- Joins a gearbox to a wheel shaft in line with it, inside a bearing block. It passes on torque only; the bearings carry the wheel.
- Torque: 7 N m continuous, 14 N m peak, both ways, at up to 120 rpm.
- Datum: the gearbox shaft's shoulder. From there its 14 mm shaft projects 17.5 mm. The wheel shaft's 14 mm stub begins at 18.5 mm and meets its own shoulder at 35.5 mm.
- Each shaft has a parallel key, 5 mm wide and 14 mm long with round ends, whose top lies 9 mm from the axis.
- The block's bore round it is 28 mm.
- It must go on from the end, with no access from the side afterwards.
- 300 a year, in a closed, dry space.

There is no access from the side, so clamp screws are out. A plain keyed sleeve slides on from the end, and the two shoulders keep it in place. At 35 mm long it has 0.5 mm of end play between them.

The keys decide the material. At 14 N m a key pushes with about 1.8 kN on 9 mm of straight flank, 2.5 mm high: some 80 MPa, which C45 steel bears easily.

The sleeve is turned and bored to 14 mm, then one 5 mm keyway is broached right through, so both keys line up. It reaches 9.3 mm from the axis, 0.3 above the keys. With 25 mm outside, 2.9 mm of wall remain at the keyway's corners, and the sleeve runs 1.5 mm clear of the block. Chamfers of 0.5 mm at both ends of the bore help it onto the shafts.

The model, in build123d:

```python
"""Coupling."""

from build123d import *

ADD = Mode.ADD
CUT = Mode.SUBTRACT
STUB_D = 14
KEY_W = 5
COUPLING_L = 35
COUPLING_D = 25
KEYWAY_TO = 9.3


def rod(d, a, b, at=((0, 0),), on=Plane.XY, mode=ADD):
    """Round bosses or holes from a to b along the plane's normal."""
    with BuildSketch(on.offset(a)) as s:
        with Locations(*at):
            Circle(d / 2)
    extrude(s.sketch, b - a, dir=on.z_dir, mode=mode)


def pad(w, h, a, b, at=((0, 0),), r=0, on=Plane.XY, mode=ADD):
    """Rectangular pads or pockets from a to b along the plane's normal."""
    with BuildSketch(on.offset(a)) as s:
        with Locations(*at):
            if 2 * r >= min(w, h):
                SlotOverall(max(w, h), min(w, h), rotation=90 * (h > w))
            elif r:
                RectangleRounded(w, h, r)
            else:
                Rectangle(w, h)
    extrude(s.sketch, b - a, dir=on.z_dir, mode=mode)


with BuildPart() as p:
    rod(COUPLING_D, 0, COUPLING_L)
    rod(STUB_D, 0, COUPLING_L, mode=CUT)
    chamfer(p.edges().filter_by(GeomType.CIRCLE).sort_by(SortBy.RADIUS)[:2], 0.5)
    pad(KEYWAY_TO, KEY_W, 0, COUPLING_L, [(KEYWAY_TO / 2, 0)], mode=CUT)

result = p.part
```
